A lifting deck rises on four guide posts. If its end switch fails, something on each post's lower end must stop it against the guide housing.

- Post: 20 mm, with an M8 thread in its lower end, on the axis.
- Guide housing: its lower face has a 22 mm bore and is 36 mm across.
- Post and housing are assembled first, then lowered together through a 36.5 mm hole in the frame.
- The lift drive can push with 12 kN in all, 3 kN per post.
- It must come off with ordinary tools when a post is changed.
- Rare use, indoors, open to dust and damp from the floor.
- 1,200 a year.

A thick washer does this. At 30 mm across it overlaps the 22 mm bore by 4 mm all round and still drops through the 36.5 mm frame hole.

At 3 kN it presses on a ring of π / 4 × (30² − 22²) = 327 mm², about 9 MPa, which won't mark the housing. The force goes through one M8 screw: 3,000 / 36.6 = 82 MPa. The disc is 6 mm thick, so it stays flat between screw head and rim.

A catalogue washer this wide is usually thinner, so the disc is laser-cut from S235 plate with a 9 mm hole, tumbled and zinc plated against damp. It has no thread and no right way round.

CAD program (OpenSCAD, mm):

```openscad
// Stop disc.

$fn = 96;

disc_d = 30;
disc_t = 6;
clear_8 = 9;
eps = 0.01;

module stop_disc() {
    difference() {
        cylinder(d = disc_d, h = disc_t);
        translate([0, 0, -eps])
            cylinder(d = clear_8, h = disc_t + 2 * eps);
    }
}

stop_disc();
```
